One gearmotor swings both flippers of a tracked robot through this pinion, at 16 rpm and with up to 65 N m, and its own bearings must not carry the teeth's side force alone. Measured from the motor's face, the 14 mm shaft is 34 mm long with a flat 5.5 mm from its axis; the motor's bracket fills the first 8 mm; the mating gear, 32 teeth of module 1.5 on an axis 39 mm away, runs from 19 to 34.5 mm; a 50 mm disc turns on that same axis from 36 mm on; and a fixed bush of 18.06 mm bore stands from 35.5 to 43.5 mm. The mesh is greased and takes knocks in both directions; 250 a year.

The axis distance leaves 20 teeth: 1.5 x (32 + 20) / 2 = 39 mm. At their 15 mm pitch radius 65 N m is 4.3 kN, so the pinion is 42CrMo4, turned from bar, hobbed and then hardened.

The teeth run from 18 to 35 mm. They cover the mating gear at both ends and stop before the 50 mm disc, which they would strike, since 16.5 + 25 mm is more than the axis distance.

Beyond them the same piece carries a 17.94 mm journal for the bush, so the teeth are held on both sides. The D-shaped bore is broached right through, with retaining compound on the shaft. It leaves 6 mm of steel under the teeth. The journal's wall is only 1.9 mm, but it passes no torque.

The part in CadQuery (millimetres):

```python
"""Flipper pinion. Its journal runs in the fixed bush, which shares the teeth's force with the gearmotor's bearings."""

import math
import cadquery as cq

PLAY = 0.1
BRACKET_X, STEADY_X, BRACKET_T, JOURNAL_D = 31, 66.5, 8, 18
CLUTCH_X = 40
CLUTCH_LAND = 8.5
MOTOR_SHAFT = 14
MOTOR_FLAT = MOTOR_SHAFT / 2 - 1.5
MODULE, PINION = 1.5, 20


def polar(radius, angle):
    return radius * math.cos(math.radians(angle)), radius * math.sin(math.radians(angle))


def flatted(plane, diameter, flat):
    """A round section with one flat, which faces +x."""
    radius = diameter / 2
    v = math.sqrt(radius**2 - flat**2)
    return plane.moveTo(flat, -v).lineTo(flat, v).threePointArc((-radius, 0), (flat, -v)).close()


def teeth(plane, module, count, backlash=0.1):
    """Involute teeth of 20 degrees, one of them on +x."""
    pitch, pressure = module * count / 2, math.radians(20)
    base, root, tip = pitch * math.cos(pressure), pitch - 1.25 * module, pitch + module
    thickness = math.pi * module / 2 - backlash

    def half(radius):
        roll = math.acos(min(base / radius, 1))
        return math.degrees(thickness / (2 * pitch) + math.tan(pressure) - pressure - math.tan(roll) + roll)

    middle_r = pitch + 0.1 * module
    sketch = plane.moveTo(*polar(root, -half(root)))
    for k in range(count):
        middle = 360 * k / count

        def at(radius, side):
            return polar(radius, middle + side * half(radius))

        if k:
            sketch = sketch.lineTo(*at(root, -1))
        sketch = (
            sketch.lineTo(*at(base, -1))
            .threePointArc(at(middle_r, -1), at(tip, -1))
            .threePointArc(at(tip, 0), at(tip, 1))
            .threePointArc(at(middle_r, 1), at(base, 1))
            .lineTo(*at(root, 1))
        )
    return sketch.close()


start, journal = CLUTCH_X + CLUTCH_LAND + 0.5 - BRACKET_X, STEADY_X - 0.5 - BRACKET_X
end = journal + BRACKET_T + 0.5

gear = teeth(cq.Workplane("XY", origin=(0, 0, start)), MODULE, PINION).extrude(journal - start)
gear = gear.union(cq.Workplane("XY", origin=(0, 0, journal)).circle((JOURNAL_D - 0.06) / 2).extrude(end - journal))
bore = flatted(cq.Workplane("XY", origin=(0, 0, start)), MOTOR_SHAFT + PLAY, MOTOR_FLAT + PLAY / 2).extrude(end - start)

result = gear.cut(bore)
```
